We need the fixed half of a quick coupling for massage heads, 200 a year. Heads are changed by hand many times a day.

z = 0 lies on the tool axis, 24 mm behind the force sensor's face.
- Sensor: face at z = 24, recess 38 across and 2 deep, four M4 threads on a 50 circle from 45°.
- Cup round the sensor: 62 inside, rim at z = 30. The body stays clear of it, or load would pass the sensor by. A seal ring, 60.1 inside, is glued round the body from z = 30.3 to 38.3.
- Head: spigot 33 across and 28 long, with a ball groove 8 mm from its shoulder, which rests at z = 90. A slot at 270° takes a 3 mm key at z = 74.
- Contact insert: 33 across, foot at z = 54, pinned from the side by an M3 screw at z = 57, 270°.
- Locking collar: bore 41, slides 4 mm, guided by an M4 screw at 90° that rests at z = 78. Three springs push it from z = 69, on a 46.5 circle. Its skirt, 51.2 inside, reaches down to z = 64 when the collar is pulled back.
- Cables and hose need a 12 mm way through.

A stuck suction head can pull with 222 N.

A 222 N pull, shared by six 5 mm balls, is 37 N each, which aluminium 6061-T6 carries. The body is turned, then milled and drilled, tumbled and polished.

Bare, it wouldn't last: the collar and the heads' spigots are aluminium too, and bare aluminium that rubs on aluminium many times a day galls. So the body gets 25 µm of hard anodising after polishing, with the key's hole and the M3 thread plugged; this turns it grey. Half of the coat grows outward, which makes 0.025 on a diameter. The neck and the short spigot that fits the sensor's recess are therefore turned 0.025 smaller and the bore 0.025 larger, so that all three come out at size. The program draws the body before anodising.

The neck is 40.9 outside and 33 inside, a wall of about 4 mm. Six ball holes at z = 82 are drilled 5.1 from outside and end in a 4.5 lip, which keeps the balls in while no head is fitted. With the collar over them, they stand about 1 mm into the bore.

A slot 4.2 wide and 2 deep guides the collar's screw. It is 8 mm long, which gives the 4 mm travel, and lies between two balls. The key's hole is reamed on the opposite side.

Below the neck, a 51 mm shoulder seats the springs, and a cone widens to 60 over the sensor. Four scallops reach down to z = 38, so the M4 heads are accessible and 14 mm of metal lies under them.

CAD program (CadQuery, mm):

```python
"""Coupling body."""

import cadquery as cq

SLIP = 0.04
COAT = 0.025  # what 25 µm of hard anodising adds to a diameter: half of it grows outward, on both sides
EDGE = 0.3
CLEAR = {2: 2.4, 3: 3.4, 4: 4.5, 5: 5.5, 6: 6.6, 8: 9, 10: 11}
HEAD_ROOM = {3: 6.2, 4: 8, 5: 9.5, 6: 13}
POINT = 0.3  # a drill's point, as a share of its diameter
CABLE_BORE = 12
POST_D = 39
SENSOR_TOP = 24
COUPLING_D, COUPLING_CONE, COUPLING_NECK, COUPLING_BORE, COUPLING_FLOOR, COUPLING_CIRCLE = (60, 51), (42, 63), 41, 33, 54, 50
COUPLING_STEP = 69
MOUTH = 90
LATCH_BALL = 5
LATCH_BALLS = 6
LATCH_DEPTH = 8
COLLAR_TRAVEL = 4
KEY_Z = 78
KEY_SLOT = (4.2, 2)
PIN_Z = 57
HEAD_KEY = (3, 6)
HEAD_KEY_Z = 74
COUPLING_SEAT = SENSOR_TOP + 14


def coupling_body_shape():
    """As turned: hard anodising brings the neck, the foot's spigot and the bore to size."""
    (low, high), (wide, narrow) = COUPLING_CONE, COUPLING_D
    neck = COUPLING_NECK - 2 * SLIP - COAT
    spigot = POST_D - 1 - SLIP - COAT
    bore = COUPLING_BORE + COAT
    bottom = SENSOR_TOP - 1.5
    outside = [
        (neck - 2 * EDGE, MOUTH),
        (neck, MOUTH - EDGE),
        (neck, COUPLING_STEP),
        (narrow - 2 * EDGE, COUPLING_STEP),
        (narrow, COUPLING_STEP - EDGE),
        (narrow, high),
        (wide, low),
        (wide, SENSOR_TOP + EDGE),
        (wide - 2 * EDGE, SENSOR_TOP),
        (spigot, SENSOR_TOP),
        (spigot, bottom + EDGE),
        (spigot - 2 * EDGE, bottom),
    ]
    inside = [
        (CABLE_BORE + 2 * EDGE, bottom),
        (CABLE_BORE, bottom + EDGE),
        (CABLE_BORE, COUPLING_FLOOR - EDGE),
        (CABLE_BORE + 2 * EDGE, COUPLING_FLOOR),
        (bore, COUPLING_FLOOR),
        (bore, MOUTH - EDGE),
        (bore + 2 * EDGE, MOUTH),
    ]
    return (
        cq.Workplane("XZ")
        .polyline([(d / 2, z) for d, z in outside + inside])
        .close()
        .revolve(360, (0, 0, 0), (0, 1, 0))
    )


def latch_hole():
    """A ball's hole ends in a lip, which keeps the ball in while no head is fitted."""
    r, wall = COUPLING_NECK / 2, (COUPLING_NECK - COUPLING_BORE) / 2
    ball, lip = LATCH_BALL + 0.1, LATCH_BALL - 0.5
    seat = r - (wall - 0.5)
    end = r - (wall + 0.5)
    return (
        cq.Workplane("XY", origin=(0, 0, MOUTH - LATCH_DEPTH))
        .polyline([
            (r, 0),
            (r, ball / 2),
            (seat, ball / 2),
            (seat - POINT * (ball - lip), lip / 2),
            (end, lip / 2),
            (end, 0),
        ])
        .close()
        .revolve(360, (0, 0, 0), (1, 0, 0))
    )


def key_slot():
    """The heights between which the slot's cutter runs."""
    play = (KEY_SLOT[0] - 4) / 2
    return KEY_Z - COLLAR_TRAVEL + play, KEY_Z - play


low, high = key_slot()
body = coupling_body_shape()

# scallops for the screws' heads
scallops = (
    cq.Workplane("XY", origin=(0, 0, COUPLING_SEAT))
    .polarArray(COUPLING_CIRCLE / 2 + 6, 45, 360, 4)
    .slot2D(12 + HEAD_ROOM[4], HEAD_ROOM[4])
    .extrude(COUPLING_STEP - COUPLING_SEAT)
)
body = body.cut(scallops)

slot = (
    cq.Workplane("XZ", origin=(0, COUPLING_NECK / 2, (low + high) / 2))
    .slot2D(high - low + KEY_SLOT[0], KEY_SLOT[0], 90)
    .extrude(KEY_SLOT[1])
)
body = body.cut(slot)

screws = (
    cq.Workplane("XY", origin=(0, 0, SENSOR_TOP))
    .polarArray(COUPLING_CIRCLE / 2, 45, 360, 4)
    .circle(CLEAR[4] / 2)
    .extrude(COUPLING_SEAT - SENSOR_TOP)
)
body = body.cut(screws)

latch = latch_hole()
for k in range(LATCH_BALLS):
    body = body.cut(latch.rotate((0, 0, 0), (0, 0, 1), 360 * k / LATCH_BALLS))

# A long set screw pins the insert and the contact block in the body.
cone = COUPLING_D[1] + 4
pin = (
    cq.Workplane("XZ", origin=(0, -cone / 2, PIN_Z))
    .circle(3 / 2)
    .extrude(-((cone - COUPLING_BORE) / 2 + 0.3))
)
head_key = (
    cq.Workplane("XZ", origin=(0, -COUPLING_NECK / 2, HEAD_KEY_Z))
    .circle(HEAD_KEY[0] / 2)
    .extrude(-((COUPLING_NECK - COUPLING_BORE) / 2 + 0.3))
)
body = body.cut(pin).cut(head_key)

result = body
```
